Under the deck of a toy excavator, this piece holds two upright rails square and props the deck between them. Taking the rails' lower edge and the centreline as datum, the inner faces of the rails, which are 2.5 mm thick, are at ±18.5 mm, each with a slot 9.25 mm high and 2.75 mm wide centred 10.5 mm up, and the deck's underside is 22.5 mm up. Up to two 4 mm hoses pass through lengthwise at ±9.5 mm, centred 5.5 mm up, and rise toward the deck just beyond it. The deck can press with 13 N above each hose and up to 110 N at one end; 40,000 pieces are needed a year.

The piece has to fill the space between rails and deck and still let the hoses by, so it becomes a frame: 37 × 22.5 mm of laser-cut 2.5 mm plywood with a 30 × 16 mm window.

The window starts 2.5 mm above the lower edge, 1 mm below the hoses. Above it a 4 mm strip carries the deck. With 13 N acting 5.5 mm in from each end of the window, that strip sees 13 × 5.5 / 6.7 mm³ = 11 MPa.

One 9 mm tab on each side enters a rail. At 110 N its shear stress is 110 / (9 × 2.5) = 4.9 MPa. The tabs are plain, because the two rails shut the plate in and nothing pulls it out.

The model, in build123d:

```python
"""Cross plate, drawn flat: x runs across from the centreline, y is height, and the rails' lower edge is at y = 23.5."""

from build123d import *

SHEET = 2.5  # basswood model plywood
TAB = 9
TAB_SHORT = 0.3  # a tab ends this far under the rail's outer face
LEAD_IN = 0.4
SLIT_W, SLIT_DEPTH = 1.3, 5.7  # for screwed tabs only; this plate's are plain
CORNER = 2
DECK_Z = 46
RAIL_Y = 19.75
RAIL_Z = 23.5
CROSS_TAB_Z = 34
CROSS_WINDOW_Z, CROSS_WINDOW = 34, (30, 16)


def tabs(points, angle, screwed=True):
    """Tabs that stand on the edge at points and point toward angle."""
    high, half = SHEET - TAB_SHORT, TAB / 2
    with Locations(*[Location(Vector(p), angle) for p in points]):
        Polygon((0, -half), (high - LEAD_IN, -half), (high, LEAD_IN - half), (high, half - LEAD_IN), (high - LEAD_IN, half), (0, half), align=None)
        if screwed:
            with Locations((SHEET, 0)):
                SlotOverall(2 * SLIT_DEPTH, SLIT_W, mode=Mode.SUBTRACT)


def side_tabs(half, heights, screwed=True):
    """Tabs on both edges of a plate that lies across the machine."""
    tabs([(half, h) for h in heights], 0, screwed)
    tabs([(-half, h) for h in heights], 180, screwed)


def window(centre, size):
    with Locations(centre):
        RectangleRounded(*size, CORNER, mode=Mode.SUBTRACT)


def band(half, low, high):
    with Locations((0, (low + high) / 2)):
        Rectangle(2 * half, high - low)


# Keeps the rails square, props the deck and carries the hoses in its window
with BuildPart() as plate:
    with BuildSketch():
        band(RAIL_Y - SHEET / 2, RAIL_Z, DECK_Z)
        side_tabs(RAIL_Y - SHEET / 2, [CROSS_TAB_Z], screwed=False)
        window((0, CROSS_WINDOW_Z), CROSS_WINDOW)
    extrude(amount=SHEET)

result = plate.part
```
